An underwater vehicle's 10 mm cable runs round a grooved drum, its centre line at 30 mm radius, and must not creep round it. Design the piece that presses it into the groove.

All sizes are from the drum's axis. The drum is 50 mm long and has a flat at 34 mm, up to 23 mm wide, on both sides of the groove. The groove opens 14 mm either way from the middle at that level. Two M5 screws, 19 mm either side of the middle, pass through the flat into the bar behind and also hold the drum. The cable's back stands at 35 mm.

The cable's jacket must not be cut or squeezed by more than about a tenth. An eye in the cable takes the 300 N haul, so this piece only stops slip. Fresh water; 40 a year.

The flat at 34 mm and the cable's back at 35 mm already set the squeeze. A straight plate that seats on the flat presses the cable by 1 mm, a tenth of its thickness, however hard the screws are turned. So no shaped jaw is needed.

The plate is 50 x 24 x 4 mm, as long as the drum and just wider than its flat. Two 5.5 mm holes stand 38 mm apart. The cable curves away beneath it: contact ends about 8 mm from the middle, and the plate goes on to 12. Its long edges therefore never touch the jacket. The corners have 4 mm radii.

I laser-cut it from 5052 aluminium sheet, then deburr and anodise it against fresh water. A flat blank needs no tooling.

The model, in FreeCAD:

```python
"""Tether clamp. Presses the bight into the drum's groove; the tether curves away under its edges.

x runs along the drum, and z outward from the face that seats on the flat, 34 mm from the drum's axis.
"""

import FreeCAD as App
import Part
from FreeCAD import Vector


def pair(u, v):
    return [(-u, v), (u, v)]


CLEAR_M5 = 5.5
ANCHOR_L = 50
ANCHOR_SCREWS = pair(19, 0)
TETHER_CLAMP = (ANCHOR_L, 24, 4)

length, width, thickness = TETHER_CLAMP
clamp = Part.makeBox(length, width, thickness, Vector(-length / 2, -width / 2, 0))
corners = [e for e in clamp.Edges if e.BoundBox.ZLength > thickness / 2]
clamp = clamp.makeFillet(4, corners)
for x, y in ANCHOR_SCREWS:
    clamp = clamp.cut(Part.makeCylinder(CLEAR_M5 / 2, thickness + 2, Vector(x, y, -1)))

result = clamp
Part.show(result)
```
